A gripper finger hangs from a plate by four M5 screws. At the worst load, 1,120 N outward on the pad, the root sees 141 N m, and that joint starts to open at about 160 N m. We want a bracket that adds margin. 800 a year.

Heights run up from the fingertip, x outward from the finger's centre.
- Finger: 32 mm along x. Its flat side face has M4 threads at x = ±10.5, heights 96.5 and 121, and is free from height 88 up.
- Plate: underside at height 142. One M4 screw can come down through it at x = −45, 4.25 mm out from the finger's side face, reaching 9.5 mm below.
- The gripped part begins at x = −28 and goes inward. It may stand 90 mm high, and the bracket must clear it.
- Oily surroundings, 5 to 80 °C.

The load pushes the fingertip outward, so the root opens on its inner side. The bracket therefore reaches inward, to a tie screw 61 mm from the edge about which the finger tips. The finger's own screws have far less leverage.

I make it a flat plate, 72 mm long and 8.5 mm thick, lying on the finger's side. Its lower edge slopes from the finger's inner edge at height 88.3 up to a nose 9 mm high. At x = −28 that edge is at about 102 mm, so a 90 mm part passes beneath.

Four M4 screws hold it by friction, about 0.8 kN each. They begin to slip when the tie pulls roughly 0.9 kN. As the joint starts to open, its pressure centres 32 / 6 = 5.3 mm outward of the finger's centre, so the tie's lever is then 45 + 5.3 = 50.3 mm. That is worth 0.9 × 50.3 = 45 N m on top of the joint's 160. Their heads are sunk 4.2 mm. The tie's thread runs down into the nose's edge, with 2.25 mm of metal on either side. It is 6061-T6 plate, milled in two set-ups, the nose tapped in a jig, then anodised.

CAD program (CadQuery, mm):

```python
"""Gusset. In the finger's x and z; the face that lies on the finger is at y = 0."""

import math
import cadquery as cq

CORE = {2: 1.6, 3: 2.5, 4: 3.3, 5: 4.2, 8: 6.8, 10: 8.5}
CLEAR = {2: 2.4, 3: 3.4, 4: 4.5, 5: 5.5}
COUNTERBORE = {3: 6, 4: 8, 5: 9.5}
JIG_POINT = 118  # angle of the twist drills' points
FINGER_L = 142
FINGER_T = 32
GUSSET_L, GUSSET_T, GUSSET_Z, GUSSET_NOSE, GUSSET_SINK = 72, 8.5, 88.3, 9, 4.2
GUSSET_SCREWS = [(x, z) for x in (-10.5, 10.5) for z in (96.5, 121)]
TIE_X = -45
TIE_TAP = 11
TIE_DRILL = 13


def tapped(plane, m, deep, core_deep, point):
    """A tapped hole down the plane's y axis that ends in the drill's point."""
    core = CORE[m] / 2
    tip = core / math.tan(math.radians(point / 2))
    return (
        cq.Workplane(plane)
        .polyline([(0, 0), (m / 2, 0), (m / 2, -deep), (core, -deep), (core, -core_deep), (0, -core_deep - tip)])
        .close()
        .revolve(360, (0, 0), (0, 1))
    )


outer, nose = FINGER_T / 2, FINGER_T / 2 - GUSSET_L
gusset = (
    cq.Workplane("XZ")
    .polyline([(outer, GUSSET_Z), (outer, FINGER_L), (nose, FINGER_L), (nose, FINGER_L - GUSSET_NOSE), (-outer, GUSSET_Z)])
    .close()
    .extrude(GUSSET_T)
    .copyWorkplane(cq.Workplane("XZ", origin=(0, -GUSSET_T, 0)))
    .pushPoints(GUSSET_SCREWS)
    .cboreHole(CLEAR[4], COUNTERBORE[4], GUSSET_SINK)
    .cut(tapped(cq.Plane.named("XZ", origin=(TIE_X, -GUSSET_T / 2, FINGER_L)), 4, TIE_TAP, TIE_DRILL, JIG_POINT))
)

result = gusset
```
